Frame inside a small drone's hull. It guides the battery onto its contacts, carries the electronics and camera gimbal, and closes the camera bay's rear while letting air through. Datum: mid-plane, y aft, z up from the ground (mm).
- Battery: slides in from the tail, centre z 25.5; 36.6 × 21.2 at y 83.5, narrowing 0.5° a side over 77. Contact block 13 × 5 at y 4.6, z 29; contacts accept 0.5 misalignment.
- Lower shell: screw bosses at x ±16, y -4, top z 13.6, and x ±16.4, y 61, top z 8.2. Walls at x ±20.5; wire guards from x ±18.65, y 40 to 56.
- Flight board: underside z 41.2, holes x ±9.5, y 24 and 66.
- Soft mounts, 2.4 neck for a 1.0 plate, top face z 39.6: gimbal x ±15.5, y -37 and -18; receiver x ±12.6, y 2.4 and 15.2.
- Jolt of 5 g: battery 4.8 N, gimbal 1.4 N.
- 60,000 a year.

Everything here must line up with the battery or the shell, so one moulding does it all and no tolerances add up between brackets. PC-ABS is stiff enough for loads under 5 N and takes thread-forming screws.

The base is a deck 1.0 mm thick, as the soft mounts need, and 40.2 wide, so that the walls under its front edges pass between the shell's. Rails, side walls and top guides hang below it and form the battery's tunnel. They taper with the battery and leave 0.12 mm a side when it is home, well inside the 0.5 mm that the contacts accept. The same taper is the draft for two mould slides that draw out toward the tail.

The side walls stop at y 24 and start again at y 56, which leaves the wire guards their room. A cross wall at y 4 to 5.2 holds the contact block. The bulkhead behind the camera bay has ten slots for air. Two feet in front and two posts behind meet the shell's bosses.

CAD program (CadQuery, mm):

```python
"""Inner frame. The battery tunnel's deck, walls and rails, the gimbal bay's back wall, and two arms for the dampers."""

import math
import cadquery as cq

WALL, DRAFT, FINE_DRAFT = 1.2, 1.0, 0.6
SLOPE = math.tan(math.radians(DRAFT))
SIDES = (1, -1)
SHELL_PILOT = 1.35
SHELL_CLEAR = 1.9
SHELL_BOSS = 3.8
SMALL_PILOT = 1.1
SMALL_BOSS = 3.3
BELLY = 3.5
SEAM = 32.6
NOSE_SEAM = 34.0
HULL_HALF = 22.0
CHIN_Y = -15.0
TAIL_Y = 77.0
HULL_ROWS = [(-20, 18.6, 6.8), (-4, 18.6, 6.8), (-2, 16.9, 11.5), (38, 16.9, 11.5), (41, 18.6, 6.8), (80, 18.6, 6.8)]  # y, half the belly, top of the bilge
BELLY_FOOT_AT = (16.4, 61.0)
FOOT_WELL_TOP = 7.0
DECK, DECK_THICK, DECK_HALF, DECK_Y = 38.6, 1.0, 20.1, (-43.0, 72.0)
DECK_TOP = DECK + DECK_THICK
BULKHEAD_Y, FRAME_FOOT, FRAME_FOOT_X, FRAME_FOOT_Y, FRAME_SCREW_AT = (-10.8, -9.1), 14.8, 13.2, (-7.0, -1.0), (16.0, -4.0)
RAIL_X, RAIL_Y, RAIL_RAMP, TUNNEL_WALLS, TUNNEL_PLAY, TOP_GUIDE_X = 14.6, (8.0, 72.0), (2.5, 0.7), [(19.4, (8, 24)), (19.8, (56, 70))], 0.12, (7.3, 8.3)  # the walls: outer x, y
DECK_WINDOWS = [((-10.4, 10.4), (-50, -10.9)), ((-7, 7), (-7.5, 3.5)), ((-7, 7), (8, 42)), ((-7, 7), (45, 60)),
                *[((side * RAIL_X, side * 22), ys) for side in SIDES for ys in ((24, 37), (43, 56))]]  # x and y: gimbal, looms, lightening, motor wires
DAMPER_NECK = 2.4
DAMPER_LEAD_IN = 0.25
GIMBAL_DAMPERS = [(side * 15.5, y) for y in (-37.0, -18.0) for side in SIDES]
SATELLITE_DAMPERS = [(side * 12.6, y) for y in (2.4, 15.2) for side in SIDES]
FLIGHT_AT = (0, 45.0, 41.2)
FLIGHT_HOLES = [(side * 9.5, y) for y in (-21, 21) for side in SIDES]
BATTERY_AT = (0, 83.5, 25.5)
CASE_SIZE = (36.6, 21.2)
CASE_DRAFT = 0.5
CASE_SLOPE = math.tan(math.radians(CASE_DRAFT))
CONTACT_SIZE = (13.0, 5.0)
CONTACT_Y = 3.5
HEADER_WALL_Y = (4.0, 5.2)


def outline(points):
    """A flat profile through anticlockwise corners (x, y)."""
    return cq.Workplane("XY").polyline(points).close()


def both_sides(half):
    """The corners of a symmetric plan, from those of its +x half."""
    return [*half, *[(-x, y) for x, y in reversed(half)]]


def handed(half, side):
    return half if side > 0 else [(-x, y) for x, y in reversed(half)]


def drafted(profile, start, end, draft=DRAFT):
    """The profile at height start, drawn to height end and narrowing on the way."""
    solid = profile.extrude(abs(end - start), taper=draft)
    return (solid if end > start else solid.mirror("XY")).translate((0, 0, start))


def post(at, start, end, d, draft=DRAFT):
    """A boss, d across at start and narrowing toward end."""
    length = abs(end - start)
    return cq.Workplane(obj=cq.Solid.makeCone(
        d / 2, d / 2 - length * math.tan(math.radians(draft)), length,
        cq.Vector(at[0], at[1], start), cq.Vector(0, 0, math.copysign(1, end - start))))


def pins(points, start, end, d):
    return cq.Workplane("XY", origin=(0, 0, start)).pushPoints(points).circle(d / 2).extrude(end - start)


def rib(xs, ys, start, end, draft=FINE_DRAFT):
    """A rib or pocket between two x and two y, narrowing from start to end."""
    profile = cq.Workplane("XY").center(sum(xs) / 2, sum(ys) / 2).rect(abs(xs[1] - xs[0]), abs(ys[1] - ys[0]))
    return drafted(profile, start, end, draft)


def brick(xs, ys, zs):
    return rib(xs, ys, min(zs), max(zs), 0)


def across(points, half=120.0):
    """A side profile of (y, z) corners, run from x = -half to half."""
    return cq.Workplane("YZ", origin=(-half, 0, 0)).polyline(points).close().extrude(2 * half)


def loft(sections):
    wires = [cq.Wire.makePolygon([cq.Vector(*p) for p in points], close=True) for points in sections]
    return cq.Workplane(obj=cq.Solid.makeLoft(wires, True))


def hull(inset=0.0):
    """The lower shell's tub, or its room: a flat belly and bilges that are scalloped amidships."""
    sections = []
    for y, belly, bilge in HULL_ROWS:
        half = [(belly - inset * 0.5, BELLY + inset), (HULL_HALF - (SEAM - bilge) * SLOPE - inset, bilge + inset * 0.35), (HULL_HALF - inset + (1 + inset) * SLOPE, SEAM + 1 + inset)]
        sections.append([(x, y, z) for x, z in both_sides(half)])
    return loft(sections).intersect(across([
        (CHIN_Y + 1 - 3 * inset, 0), (TAIL_Y - SEAM * SLOPE - inset, 0), (TAIL_Y - inset, SEAM + inset), (CHIN_Y - 2 - 3 * inset, SEAM + inset)]))


def pair(at):
    return [(side * at[0], at[1]) for side in SIDES]


def frame_well(side, low):
    """The opening in the deck over one of the frame's front feet."""
    return rib((side * (FRAME_FOOT_X - 0.5), side * (DECK_HALF - 0.95)), (FRAME_FOOT_Y[0] - 0.3, FRAME_FOOT_Y[1] + 0.3), DECK_TOP + 1, low)


def tunnel_side(y):
    return CASE_SIZE[0] / 2 - (BATTERY_AT[1] - y) * CASE_SLOPE + TUNNEL_PLAY


def battery_way(side):
    """What a slide forms on each side of the tunnel: rail and wall taper with the battery, and centre its nose before the contacts meet."""
    sections = []
    for y, drop in ((RAIL_Y[0] - 0.5, 0), (RAIL_Y[1] - RAIL_RAMP[0], 0), (RAIL_Y[1], RAIL_RAMP[1]), (RAIL_Y[1] + 30, RAIL_RAMP[1])):
        low, high = case_underside(y) - 0.05 - drop, DECK - (DECK_Y[1] - y) * CASE_SLOPE
        sections.append([(side * x, y, z) for x, z in ((RAIL_X, low), (tunnel_side(y), low), (tunnel_side(y), high), (RAIL_X, high))])
    return loft(sections)


def case_underside(y):
    """How high the case's underside lies at that y."""
    return BATTERY_AT[2] - CASE_SIZE[1] / 2 + (BATTERY_AT[1] - y) * CASE_SLOPE


low, end = FRAME_FOOT - WALL, RAIL_Y[1] - 1
over_case = [(y, 2 * BATTERY_AT[2] - case_underside(y) + TUNNEL_PLAY + lift) for y, lift in ((0, 0), (end - RAIL_RAMP[0], 0), (end + 0.5, RAIL_RAMP[1]))]
case_room = across([*over_case, (over_case[-1][0], 30), (over_case[0][0], 30)])

# deck, rails and tunnel walls
frame = drafted(outline(both_sides([(DECK_HALF - 4, DECK_Y[0]), (DECK_HALF, DECK_Y[0] + 4), (DECK_HALF, DECK_Y[1])])), DECK, DECK_TOP)
for side in SIDES:
    rail = handed([(RAIL_X, RAIL_Y[0]), *[(tunnel_side(y), y) for y in RAIL_Y], (RAIL_X, RAIL_Y[1])], side)
    frame = frame.union(drafted(outline(rail), low + 2.4, low)).union(drafted(outline(rail), DECK, DECK - 1))
    for x, ys in TUNNEL_WALLS:
        frame = frame.union(rib((side * (RAIL_X + 1), side * x), ys, DECK, low))
    frame = frame.cut(battery_way(side))
for xs, ys in DECK_WINDOWS:
    frame = frame.cut(brick(xs, ys, (DECK - 1, DECK_TOP + 1)))

# the gimbal bay's back wall
bulkhead = rib((-DECK_HALF + 0.2, DECK_HALF - 0.2), BULKHEAD_Y, DECK, BELLY + WALL + 2)
frame = frame.union(bulkhead.intersect(hull(WALL + 0.25).union(brick((-21, 21), (-12, -8), (20, 40)))))
for side in SIDES:
    for x in (6.2, 8.6, 11, 13.4, 15.8):
        frame = frame.cut(rib((side * x, side * (x + 1.2)), (-12, -8), BELLY, 15))

# side walls, top guides and front feet
for side in SIDES:
    frame = (
        frame
        .union(rib((side * (DECK_HALF - 1.5), side * DECK_HALF), (BULKHEAD_Y[0] + 0.4, FRAME_FOOT_Y[1] + 0.8), DECK, low))
        .union(rib((side * (DECK_HALF - 1.1), side * DECK_HALF), (DECK_Y[0] + 4.5, BULKHEAD_Y[0] + 0.6), DECK, NOSE_SEAM + 0.4))
        .union(rib((side * 8.6, side * 10), (BULKHEAD_Y[0] + 0.6, HEADER_WALL_Y[1] - 0.3), DECK, 24))
        .union(rib([side * x for x in TOP_GUIDE_X], (HEADER_WALL_Y[1], end), DECK, 34).cut(case_room))
        .cut(frame_well(side, FRAME_FOOT))
        .union(rib((side * FRAME_FOOT_X, side * (DECK_HALF - 0.5)), FRAME_FOOT_Y, FRAME_FOOT, low))
    )

# header wall, with its opening for the contacts
frame = frame.union(rib((-9.6, 9.6), (HEADER_WALL_Y[0] - 0.1, HEADER_WALL_Y[1] + 0.1), DECK, 23.5))
frame = frame.cut(rib((-CONTACT_SIZE[0] / 2 - 0.1, CONTACT_SIZE[0] / 2 + 0.1), (2, 7), 22, BATTERY_AT[2] + CONTACT_Y + CONTACT_SIZE[1] / 2))

# bosses and screw holes
board_posts = [(x, y + FLIGHT_AT[1]) for x, y in FLIGHT_HOLES]
for at in pair(BELLY_FOOT_AT):
    frame = frame.union(post(at, low + 0.2, FOOT_WELL_TOP + WALL, SHELL_BOSS + 0.2))
frame = (
    frame
    .union(pins(board_posts, DECK - 1, FLIGHT_AT[2], SMALL_BOSS))
    .cut(pins(pair(BELLY_FOOT_AT), FOOT_WELL_TOP, FOOT_WELL_TOP + 6.8, SHELL_PILOT))
    .cut(pins(pair(FRAME_SCREW_AT), 10, 16, SHELL_CLEAR))
    .cut(pins(board_posts, DECK - 2, 42, SMALL_PILOT))
)

# damper holes, chamfered on the face that the damper's head is pulled in from
frame = (
    frame
    .copyWorkplane(cq.Workplane("XY", origin=(0, 0, DECK_TOP)))
    .pushPoints(GIMBAL_DAMPERS + SATELLITE_DAMPERS)
    .cskHole(DAMPER_NECK, DAMPER_NECK + 2 * DAMPER_LEAD_IN, 90, depth=1.2)
)

result = frame
```
